When the robot stops, or its owner carries the dust bin to the waste, dirt must not fall back out of the inlet. Something has to close that inlet from inside and open by itself as soon as the fan runs.

The inlet is a slot 62 mm wide and 10 high with 2 mm corners, in a flat and almost upright wall. Above its upper edge the wall goes on for 8.5 mm. From 0.9 mm above that edge upward, a rib on the bin's door hangs 1.2 mm off the wall, so nothing thicker fits there. The fan gives about 2 kPa, and as little of it as possible may be lost here. Fluff, hair and grit pass all day. 200,000 a year.

A sheet of natural rubber, 0.5 mm thick, does this with no hinge and no spring. It is 66 × 17 mm: 2 mm of overlap at the sides and below to shut the slot, and 5 mm above to glue it by. Only that top band is glued, and at 0.5 mm it fits behind the door's rib.

To bend the free part well open over some 5 mm takes about 0.3 N mm. On a 62 × 10 mm slot that is about 0.1 kPa, a small share of the 2 kPa. When the fan stops, the flap falls back by its own stiffness and weight.

A flat shape with 1 mm corners needs no mould, so it is cut from the roll on a steel-rule die.

CAD program (CadQuery, mm):

```python
"""Inlet flap, drawn lying flat: x runs along the slot from its middle, y up the wall and z into the bin.
The slot's lower edge is at y = 45.5 and its upper edge at y = 55.5."""

import cadquery as cq

THROAT_X = 31
THROAT_Z = (44, 58)


def plate(x0, x1, y0, y1, z0, z1, r):
    """A plate with rounded corners."""
    return (
        cq.Workplane("XY", origin=((x0 + x1) / 2, (y0 + y1) / 2, z0))
        .rect(x1 - x0, y1 - y0)
        .extrude(z1 - z0)
        .edges("|Z")
        .fillet(r)
    )


BIN_INLET = (-THROAT_X, THROAT_X, THROAT_Z[0] + 1.5, THROAT_Z[1] - 2.5)

x0, x1, z0, z1 = BIN_INLET
flap = plate(x0 - 2, x1 + 2, z0 - 2, z1 + 5, 0, 0.5, 1)

result = flap
```
